Handle frame that releases and pulls out a fibre module. Datum: its pivot axis, handle shut; y back, z up, x from the centre, in mm.
- It turns in slots 1.0 wide, between lugs at x ±3.15 to ±5.25.
- A clip-on grip, 10.5 long with a 0.86 bore, lies along x at y 1.5, z 9.7.
- The module's nose is 12.1 wide. Cheeks 13.7 wide start at y 0.25 and reach up to z 7.4.
- Neighbouring modules stand at 14.25 pitch.
- A latch lever lies below, its flat bed at z -0.45 from y -1.1 to 0.8, 5.8 wide. Opening must push it down by 0.55.
- The swing is 100°, onto shoulders at x ±6.05 to ±6.7. There the grip takes 12.5 N.
- Shutting snaps the grip over a pip, which needs 0.2 of spring.
- 200,000 a year.

It has to be hinge, cam and spring at once. One length of hard-drawn stainless 301 wire, bent on a wire former, does all three.

The wire is 0.9, to run in the 1.0 slots. With 12.5 N on the middle of the open grip each arm sees about 6.25 x 10.2 / 0.0716 = 890 MPa at its lower bend, which spring wire bears.

The arms stand at x ±6.5, so the bail is 13.9 wide and clears a shut neighbour by 0.35 when both are centred. Straight up from the pivot they would hit the cheeks by 0.2, so they first run 2.15 forward. When open, this stretch hangs down and rests on the shoulders.

A crank in the lower bar, 2.2 wide with a throw of 0.55, points forward when shut. Opening turns it down onto the lever.

The two wire ends meet under the grip, 0.2 apart, which needs no weld.

The model, in CadQuery:

```python
"""Bail."""

import math

import cadquery as cq

HEIGHT = 8.5
HEADROOM = 2.1
BELLY_Z = 0.35
WIRE_D, ARM_X, ARM_OFFSET, ARM_SAG, KNEE_ANGLE, WIRE_R, TOP_R = 0.9, 6.5, 2.15, 0.2, 58, 0.9, 1.2
BAIL_Z = BELLY_Z - WIRE_D / 2
GRIP_D = 2.0
GRIP_Y, GRIP_Z = 1.5, HEIGHT + HEADROOM - GRIP_D / 2 - BAIL_Z
THROW, CRANK_W, CRANK_ANGLE = 0.55, 2.2, 30


def bail_corners():
    """The wire's corners from one end, under the grip, round to the other, and the radius at each."""
    knee = GRIP_Z - (GRIP_Y + ARM_OFFSET) / math.tan(math.radians(KNEE_ANGLE))
    half = [(0.1, GRIP_Y, GRIP_Z), (ARM_X, GRIP_Y, GRIP_Z), (ARM_X, -ARM_OFFSET, knee), (ARM_X, -ARM_OFFSET, -ARM_SAG), (ARM_X, 0, 0),
            (CRANK_W / 2 + THROW / math.tan(math.radians(CRANK_ANGLE)), 0, 0), (CRANK_W / 2, -THROW, 0)]
    radii = [TOP_R, TOP_R, WIRE_R, WIRE_R, TOP_R, TOP_R]
    return half + [(-x, y, z) for x, y, z in reversed(half)], radii + radii[::-1]


def rounded_path(corners, radii):
    """An open wire through the corners, with an arc of the given radius at each inner one."""
    points = [cq.Vector(*c) for c in corners]
    edges, start = [], points[0]
    for before, corner, after, radius in zip(points, points[1:], points[2:], radii):
        u, v = (before - corner).normalized(), (after - corner).normalized()
        half_angle = u.getAngle(v) / 2
        setback = radius / math.tan(half_angle)
        arc_start, arc_end = corner + u * setback, corner + v * setback
        arc_mid = corner + (u + v).normalized() * (radius / math.sin(half_angle) - radius)
        edges.append(cq.Edge.makeLine(start, arc_start))
        edges.append(cq.Edge.makeThreePointArc(arc_start, arc_mid, arc_end))
        start = arc_end
    edges.append(cq.Edge.makeLine(start, points[-1]))
    return cq.Wire.assembleEdges(edges)


corners, radii = bail_corners()
path = rounded_path(corners, radii)
result = cq.Workplane("YZ", origin=corners[0]).circle(WIRE_D / 2).sweep(path)
```
